Along each edge of a satellite's two end plates, a member joins the plate to the solar panel that stands at right angles to it, between two corner posts 372 mm apart. Taking the middle of its length, the plate's inner face and the panel's inner face as datums, M4 screws come through the plate at 0 and ±162 mm, 14 mm in from the panel, and M4 screws come through the panel at ±50 and ±150 mm, 15 mm from the plate; there is no room for nuts. A coil on the panel starts 32 mm from the plate and a strapped equipment case 26 mm in from the panel, the panel loads the member with about 60 N at launch, and eight are needed a year, the same at top and bottom.

Two faces at right angles with screws in both call for an angle section. Stock 6061 angle doesn't come in the widths needed here, so I saw it from a larger one and mill the legs to size. After that it needs only drilling and tapping, which suits eight pieces.

The legs are 25.5 mm on the plate and 30 mm up the panel. That centres the panel's screws in their leg and keeps 2 mm off the coil. A plate's leg of 26 mm would touch the case, with no gap for tolerance; 25.5 mm leaves 0.5 mm. Sixty newtons would allow a much thinner leg. The thread decides: with no nuts, the M4 must hold in the leg itself, and 6 mm gives it over eight turns.

I cut it to 371.2 mm, so it drops between the posts with 0.4 mm at each end and never pushes them apart. The hole pattern is symmetrical about the middle, so one piece serves at the top and, turned over, at the bottom.

CAD program (CadQuery, mm):

```python
"""Rail."""

import cadquery as cq

FRAME, POST_W, RAIL_H, LEG_T = 212, 26, 30, 6  # FRAME: from the axis to the frame's outer faces
OPENING = FRAME - POST_W
RAIL_L = 2 * OPENING - 0.8
RAIL_W = 25.5  # 0.5 clear of the strapped equipment case
RAIL_BOLT = 198
RAIL_BOLT_X = (-162, 0, 162)
END_BOLT_X = (-50, 50, -150, 150)
TAP = 4  # threads are plain, at their major diameter

w = RAIL_W
h = RAIL_H
wall = LEG_T
length = RAIL_L

rail = (
    cq.Workplane("YZ")
    .polyline([(0, 0), (w, 0), (w, wall), (wall, wall), (wall, h), (0, h)])
    .close()
    .extrude(length / 2, both=True)
)

rail_bolts = (
    cq.Workplane("XY")
    .pushPoints([(x, FRAME - RAIL_BOLT) for x in RAIL_BOLT_X])
    .circle(TAP / 2)
    .extrude(wall)
)
end_bolts = (
    cq.Workplane("XZ")
    .pushPoints([(x, h / 2) for x in END_BOLT_X])
    .circle(TAP / 2)
    .extrude(-wall)
)

result = rail.cut(rail_bolts).cut(end_bolts)
```
